In a robot's wrist a belt pulley drives a flat strain-wave reducer, and a short shaft has to join the two. Distances run outward from the inner face of the reducer's wave generator. The generator has an 8 mm bore 17 mm long; the aluminium pulley, also bored 8 mm, sits straight behind it from 17 to 31.5 mm, and an M3 set screw in its hub, 20.75 mm out, holds it there by pressing on its key. Both hubs have keyways for 3 × 3 mm parallel keys, 1.4 mm deep. Inside the inner face there are 3 mm to spare. The shaft carries 0.72 N m at peak and turns at up to 7,000 rpm in both directions. The generator must never creep along it, but the pulley has to come off for a new belt. 1,500 a year.

Two hubs on one diameter need two different fits, and that shapes the shaft. It is turned from C45 bar, and its keyseats are milled.

A 12 mm collar, 2 mm thick, stops against the generator's inner face and sets the depth of pressing. The next 16 mm are 8.02 mm across, a press fit in the generator. Over 1 mm the shaft then tapers to 7.98 mm, and the pulley slides on there by hand.

Each hub has its own 10 mm key in a seat 1.8 mm deep, centred 8 and 24 mm from the generator's face. At peak, a key takes 0.72/0.004 = 180 N. On the 1.2 mm that stands proud and 7 mm of straight length, that is 21 MPa, low even for the pulley's aluminium with reversals. Both seats lie on the same side. The shaft is 33 mm long and ends just inside the pulley.

The part in FreeCAD (millimetres):

```python
"""J5 shaft, along z. z = 0 is the collar's free face, 2 mm inside the generator's inner face, and z runs outward."""

import FreeCAD as App
import Part
from FreeCAD import Vector

SHAFT_D = 8
KEY = (3, 10)
KEY_SEAT = 1.8
JOURNAL = SHAFT_D - 0.02
GENERATOR_SEAT = SHAFT_D + 0.02
COLLAR = 12
EDGE = 0.3
J5_SHAFT_KEYS = (10, 26)


def half_section():
    """The shaft's half section, with its square outside corners broken."""
    collar_end = 2
    seat_end = collar_end + 16
    journal_start = seat_end + 1
    shaft_end = journal_start + 14
    points = [
        (0, 0),
        (COLLAR / 2 - EDGE, 0),
        (COLLAR / 2, EDGE),
        (COLLAR / 2, collar_end - EDGE),
        (COLLAR / 2 - EDGE, collar_end),
        (GENERATOR_SEAT / 2, collar_end),
        (GENERATOR_SEAT / 2, seat_end),
        (JOURNAL / 2, journal_start),
        (JOURNAL / 2, shaft_end - EDGE),
        (JOURNAL / 2 - EDGE, shaft_end),
        (0, shaft_end),
        (0, 0),
    ]
    return Part.Face(Part.makePolygon([Vector(r, 0, z) for r, z in points]))


def parallel_key(shaft_d=SHAFT_D):  # in its seat, on the +x side of a shaft along z
    x = shaft_d / 2 - KEY_SEAT
    r = KEY[0] / 2
    h = KEY[1] / 2 - r
    outline = Part.Wire([
        Part.LineSegment(Vector(x, r, -h), Vector(x, r, h)).toShape(),
        Part.Arc(Vector(x, r, h), Vector(x, 0, h + r), Vector(x, -r, h)).toShape(),
        Part.LineSegment(Vector(x, -r, h), Vector(x, -r, -h)).toShape(),
        Part.Arc(Vector(x, -r, -h), Vector(x, 0, -h - r), Vector(x, r, -h)).toShape(),
    ])
    return Part.Face(outline).extrude(Vector(KEY[0], 0, 0))


keys = J5_SHAFT_KEYS

shaft = half_section().revolve(Vector(0, 0, 0), Vector(0, 0, 1), 360)
for z in keys:
    shaft = shaft.cut(parallel_key().translated(Vector(0, 0, z)))

result = shaft
Part.show(result)
```
